We need 100,000 a year of a see-through cover for the left arm of a small toy dinosaur; it fits over a glowing arm bone, and a child of three or over takes it off and puts it back without tools. The datum is the shoulder axis on the plane of the arm's back (x to the tail, y up, z out, in mm): the bone is flat, 3.1 high, and spans x = -13.9 to 3 and y = -12.9 to 3, with a gap about 2 wide between its claws at x = -11, up to y = -8.4, a hole on the axis that narrows from 2.3 at its top face to 1.8 at a ledge 6.3 down, a 2.0 hole at (-9.2, -7.1), and 15 degree bevels under its edge at (-8.2, -4.6) and (-2, -6.4). The hole on the axis runs on, 2.2 wide, through a peg that stands 9.6 out of the bone's back, and its ledge lies on the side at 310 degrees (from x towards y), 0.67 from the axis. The chest passes 0.1 behind the back plane as the arm swings, so nothing but what enters the bone may stand out there, and the cover must hold against 4 N at either end.

A shallow cap, open towards the body, covers the bone and leaves the chest its 0.1 mm. It is moulded in clear ABS, 4.2 mm high with a 1.1 mm wall, which lands its ceiling on the bone's top face.

A click pin reaches down the hole on the shoulder axis. It tapers from 2.0 to 1.4 mm over 6 mm, and its 0.25 mm nib catches behind the ledge. One pin alone would let the cover rock out, so its nib faces across the arm, the way the cover rocks least.

Two small nibs inside the rim, 0.2 mm high and 1.6 mm wide, click under the bone's bevels and keep the hand end down. The side walls are their springs. Their backs slope at 15 degrees to match the bevels, so a pull releases them. A plain pin at the hand only locates. A groove 0.4 mm deep separates the claws, with a rib behind it.

The model, in CadQuery:

```python
"""Arm skin left."""

import math
from itertools import accumulate
import cadquery as cq

RIB = 1.0
GAP = 0.3  # bone to skin
DRAFT = math.tan(math.radians(1))
STEEP = math.tan(math.radians(0.6))  # draft of pins and nibs
LEAD = 0.3  # lead-in of pins and holes
PLAY = 0.15  # comes off the diameter of a plain pin
PIN_D, PIN_L = 2.0, 2.0  # plain pins only locate
POST_D = 2.8
CLICK_L = 6.0
CLICK_TIP_D = 1.4
CLICK_FOOT = 1.1
NIB, NIB_RAMP, NIB_LAND, NIB_NOSE = 0.25, 55, 0.15, 0.8  # height, angle of its back, and lengths of its crest and lead-in
PAST = 0.5  # a room reaches this far past its parting plane
THROUGH = 18  # the click pin's post is drawn this far, through to the ceiling
ARM = [(0, 4.4, 1), (3, 3.4, 1), (4.4, 0.2, 1), (3.9, -3.6, 1), (1.6, -6.4, 1), (-1.8, -7.8, 0.8), (-5, -8.5, 0.4), (-6.1, -9.6), (-6.3, -12),
       (-7, -13.7), (-8.5, -14.3), (-10, -13.5), (-11.1, -12.3), (-12.7, -12.7), (-14.6, -11.9), (-15.4, -9.5, 0.2), (-14.4, -6.7, 0.5),
       (-11.8, -4.5, 0.6), (-8.6, -3.1, 0.7), (-5.9, -2.3, 0.8), (-4.5, -0.2, 1), (-2.8, 2.9, 1)]
ARM_HIGH = 4.2
ARM_EDGE = 1.5
ARM_WALL = 1.1
HAND_PIN = (-9.2, -7.1)
ARM_CLICK_WAY = 310
ARM_NIBS = [((-8.2, -4.6), 104), ((-2, -6.4), 283)]  # a point of the bone's edge, and the way out from it
ARM_NIB, ARM_NIB_W, ARM_NIB_RAMP, ARM_NIB_PLAY = 0.2, 1.6, 15, 0.04  # height, width, angle of its back, and play of the pad above it
CLAW_RIB, CLAW_CREASE = ((-11.1, -12), (-11, -9.8)), 0.4  # between the claws


def closed_course(points, steps):
    """Point and direction along a smooth closed curve; steps are the runs from each point to the next."""
    marks = [0, *accumulate(steps * 3)]
    curve, lap = cq.Edge.makeSpline(points * 3 + points[:1], parameters=marks), sum(steps)
    return lambda t: (curve.positionAt(lap + t, mode="parameter"), curve.tangentAt(lap + t, mode="parameter"))


def inward(points):
    """Turns a direction along this outline into the unit normal that points into it."""
    turn = math.copysign(1, sum(p.cross(q).z for p, q in zip(points, points[1:] + points[:1])))
    return lambda way: cq.Vector(-way.y, way.x, 0).normalized() * turn


def slab(outline, high, edge, inset=0.0, foot=0.0, levels=6):
    """A flat-topped body with a rounded edge, on a smooth outline. A point's third number widens the rounding there."""
    rim = [cq.Vector(p) for p in outline]
    steps = [(q - p).Length for p, q in zip(rim, rim[1:] + rim[:1])]
    course, normal = closed_course(rim, steps), inward(rim)
    marks = [m + s * f for m, s in zip([0, *accumulate(steps)], steps) for f in (0, 0.5)]
    rise, contours = high - foot, []
    for t in (k / levels for k in range(levels + 1)):
        z = foot + rise * t * (1.9 - 0.9 * t)
        points = [cq.Vector(p.x, p.y, z) + normal(way) * (inset + 1.5 * DRAFT * (z - foot) + (edge + p.z) * t ** 3) for p, way in map(course, marks)]
        contours.append(cq.Wire.assembleEdges([cq.Edge.makeSpline(points, periodic=True, parameters=[*marks, sum(steps)])]))
    return cq.Workplane(obj=cq.Solid.makeLoft(contours))


def run(rise, angle):
    """The length along Z of a ramp that stands at this angle to it."""
    return rise / math.tan(math.radians(angle))


def rings(*levels):
    """A body through circles of (X of the centre, radius, Z)."""
    circles = [cq.Wire.makeCircle(r, cq.Vector(x, 0, z), cq.Vector(0, 0, 1)) for x, r, z in levels]
    return cq.Workplane(obj=cq.Solid.makeLoft(circles, True))


def pin(length=PIN_L):
    """A plain pin with an eased root and a lead-in; it hangs from Z = 0."""
    r = (PIN_D - PLAY) / 2
    profile = [(0, 0), (r + LEAD / 2, 0), (r, -LEAD / 2), (r - STEEP * length, LEAD - length), (r - LEAD, -length), (0, -length)]
    return cq.Workplane("XZ").polyline(profile).close().revolve(360, (0, 0, 0), (0, 1, 0))


def click_pin(ledge):
    """A click pin on its post. It hangs through the mouth of its socket at Z = 0, and its nib faces +X."""
    root, r, foot = CLICK_L - ledge, CLICK_TIP_D / 2, POST_D / 2
    crest = -ledge - run(NIB, NIB_RAMP)
    return rings((0, foot + STEEP * THROUGH, root + THROUGH), (0, foot, root + CLICK_FOOT), (0, PIN_D / 2, root), (0, r, -ledge),
                 (NIB, r, crest), (NIB, r - STEEP, crest - NIB_LAND), (0, r - NIB, crest - NIB_LAND - NIB_NOSE))


def facing(part, at, way, z=0.0):
    return part.rotate((0, 0, 0), (0, 0, 1), way).translate((*at, z))


def past_rim(part):
    """What stands out over the parting plane."""
    return part.intersect(cq.Workplane().box(20, 20, 20).translate((0, 0, -10)))


def slot(a, b, thick, z):
    """The outline of a slot from a to b, at this height."""
    dx, dy = b[0] - a[0], b[1] - a[1]
    middle = ((a[0] + b[0]) / 2, (a[1] + b[1]) / 2, z)
    return cq.Workplane("XY", origin=middle).slot2D(math.hypot(dx, dy) + thick, thick, math.degrees(math.atan2(dy, dx)))


def fin(a, b, start, end, thick=RIB):
    """A straight rib from a to b, with its free edge at Z = start."""
    return slot(a, b, thick, start).extrude(end - start, taper=-1)


ARM_BONE_HIGH, ARM_LEDGE = ARM_HIGH - ARM_WALL, CLICK_L + LEAD


def arm_click():
    return facing(click_pin(ARM_LEDGE), (0, 0), ARM_CLICK_WAY, ARM_BONE_HIGH)


def arm_outside():
    crease = slot(*CLAW_RIB, 0.2, ARM_HIGH - CLAW_CREASE).extrude(1, taper=-40)
    return slab(ARM, ARM_HIGH, ARM_EDGE).cut(crease)


def arm_nib():
    """A nib on the skin's wall; the bone's edge lies at X = 0."""
    crest, wall = run(ARM_NIB, 45), ARM_WALL / 2 + GAP
    foot = crest + run(ARM_NIB + ARM_NIB_PLAY, ARM_NIB_RAMP)
    profile = [(wall, 0), (0, 0), (-ARM_NIB, crest), (ARM_NIB_PLAY, foot), (ARM_NIB_PLAY - STEEP, ARM_BONE_HIGH), (wall, ARM_BONE_HIGH)]
    return cq.Workplane("XZ").polyline(profile).close().extrude(ARM_NIB_W / 2, both=True)


def arm_room():
    hollow = (
        slab(ARM, ARM_BONE_HIGH, ARM_EDGE - ARM_WALL, ARM_WALL, -PAST)
        .cut(pin().translate((*HAND_PIN, ARM_BONE_HIGH)))
        .cut(arm_click())
    )
    for at, way in ARM_NIBS:
        hollow = hollow.cut(facing(arm_nib(), at, way))
    return hollow.cut(fin(*CLAW_RIB, GAP, ARM_HIGH))


result = arm_outside().cut(arm_room()).union(past_rim(arm_click()))
```
